Two ball bearings sit side by side in the gearcase wall of an air hoist, flush with its machined face. One part has to keep both outer rings in.

Positions are from the axis of the large bearing, heights from the wall's face.

- Large bearing: 90 mm outside. A 60 mm gear hub turns in its middle.
- Small bearing: 40 mm outside, axis at (70.3, 21.0). A 17 mm shaft passes through.
- Four M6 tapped holes at radius 54, at −8°, 82°, 172° and 262°. The button-head screws are 3.3 mm high.
- A gear of 61.4 mm tip radius turns about the large bearing's axis, 8 mm above the face.
- A 58 mm nut turns about (116.6, −6.8), from 1.85 mm above the face.
- The gears are straight-toothed, so there is no steady thrust, only knocks.
- Oil splash, with about the lowest 20 mm of the plate standing in the oil; 1,500 a year.

Height decides this one: 8 mm lies between wall and gear, and the screw heads take 3.3 of it. A 3 mm plate leaves 1.7 mm of air under the gear. With no steady thrust, 3 mm of mild steel is stiff enough, and a flat laser-cut blank needs no tooling.

One plate covers both bearings, so the four screws round the large one hold the small one too. The 78 mm hole leaves a 6 mm lip on the 90 mm ring and 9 mm round the gear's hub. The 33 mm hole laps the 40 mm ring by 3.5 mm and clears the shaft.

The outline is a 53 mm radius round the large bearing, with an 8 mm radius ear at each screw. Round the small bearing it is only 24 mm, because the nut comes within 25 mm of that axis; 1 mm remains. Inner corners are rounded at 2 mm. The screw holes are 6.6 mm.

The part in CadQuery (millimetres):

```python
"""Retainer plate. The large bearing's axis is at SPROCKET, (-42.3, 2), not at the origin, and the small one's is at MOTOR; Z runs up from the wall's face."""

from math import cos, hypot, pi, radians, sin
import cadquery as cq


def polar(r, angle, centre=(0, 0)):
    return centre[0] + r * cos(radians(angle)), centre[1] + r * sin(radians(angle))


WIRE = 7.94
PITCH = 21.79
POCKETS = 6
WHEEL_R = hypot(PITCH / sin(pi / 2 / POCKETS), WIRE / cos(pi / 2 / POCKETS)) / 2
SPROCKET, MOTOR = (-WHEEL_R, 2), (28, 23)
RETAINER_SCREWS = [polar(54, a, SPROCKET) for a in (-8, 82, 172, 262)]
BLEND = 2

# The outline drawn oversize by the blend radius; offsetting it back in rounds the inner corners
outline = (
    cq.Workplane("XY")
    .pushPoints([SPROCKET])
    .circle(53 + BLEND)
    .extrude(3)
    .pushPoints(RETAINER_SCREWS)
    .circle(8 + BLEND)
    .extrude(3)
    .pushPoints([MOTOR])
    .circle(24 + BLEND)
    .extrude(3)
)

plate = (
    cq.Workplane("XY")
    .add(outline.faces("<Z").wires().vals())
    .toPending()
    .offset2D(-BLEND)
    .extrude(3)
    .pushPoints([SPROCKET])
    .circle(78 / 2)
    .cutThruAll()
    .pushPoints([MOTOR])
    .circle(33 / 2)
    .cutThruAll()
    .pushPoints(RETAINER_SCREWS)
    .circle(6.6 / 2)
    .cutThruAll()
)

result = plate
```
